- Needed: 360,000 a year, eighteen to a glove.
- Job: anchors a small plastic holder to 1.5 mm stretch cloth. The holder carries the end of an air actuator on the back of a finger.
- Datum: centre of the part on the cloth's face, with y along the finger and z away from the cloth.
- Holder: base 16 mm in x by 19 mm in y, with a floor 2.5 mm thick, of which about half must remain. It arrives after sewing, in a single push along x, and is then fixed for good.
- Cloth: at many places a butt seam runs along x under the part, with a zigzag stitch reaching 1.8 mm each side of y = 0. The part must tie both panels together.
- Load: up to 15 N along y, acting 9 mm above the cloth.
- It is fastened to the open cloth by a sewing machine.

The load tips the part: 15 N x 9 mm = 135 N mm. If it rocks on one end of its 13 mm sole, the far row of thread, 11 mm away, takes about 12 N. So I set the thread rows far apart, at y ±4.5, which is also clear of the zigzag and puts one row in each panel. Each row has two 1.6 mm holes 4 mm apart, sewn like a button.

The holder slides on along x, so the two ends are undercut at 30°: 14.4 mm long at the top, 13 mm at the cloth. At 1.2 mm thick, it leaves the holder about half its floor. Chamfered corners lead the holder on, and shallow channels between the holes take most of the thread out of its way.

I mould it in ABS, which cements well. The mould parts at the wide top face, so the slanted ends draw without slides.

The model, in build123d:

```python
"""Bracket foot."""

import math
from build123d import *

FOOT_L, FOOT_W, FOOT_T = 14.4, 9, 1.2
DOVETAIL = 30
FOOT_LEAD = 0.8
NEEDLE_D, NEEDLE_X, NEEDLE_Y, CHANNEL_DEEP = 1.6, 4, 9, 0.3


def dovetail(play):
    """Across a foot, larger by play; it stands on the cloth."""
    top = FOOT_L / 2 + 2 * play
    sole = top - (FOOT_T + play) * math.tan(math.radians(DOVETAIL))
    with BuildSketch() as sketch:
        Polygon((-sole, 0), (sole, 0), (top, FOOT_T + play), (-top, FOOT_T + play), align=None)
    return sketch.sketch


def thread_channels():
    with BuildPart() as part:
        with BuildSketch(Plane.XY.offset(FOOT_T)):
            with GridLocations(0, NEEDLE_Y, 1, 2):
                SlotCenterToCenter(NEEDLE_X, NEEDLE_D + CHANNEL_DEEP)
        extrude(amount=-CHANNEL_DEEP)
    return part.part


with BuildPart() as part:
    with BuildSketch() as plan:
        Rectangle(FOOT_W, FOOT_L)
        chamfer(plan.vertices(), FOOT_LEAD)
    extrude(amount=FOOT_T)
    extrude(Plane.YZ * dovetail(0), amount=FOOT_W, both=True, mode=Mode.INTERSECT)
    add(thread_channels(), mode=Mode.SUBTRACT)
    with GridLocations(NEEDLE_X, NEEDLE_Y, 2, 2):
        Hole(NEEDLE_D / 2)

result = part.part
```
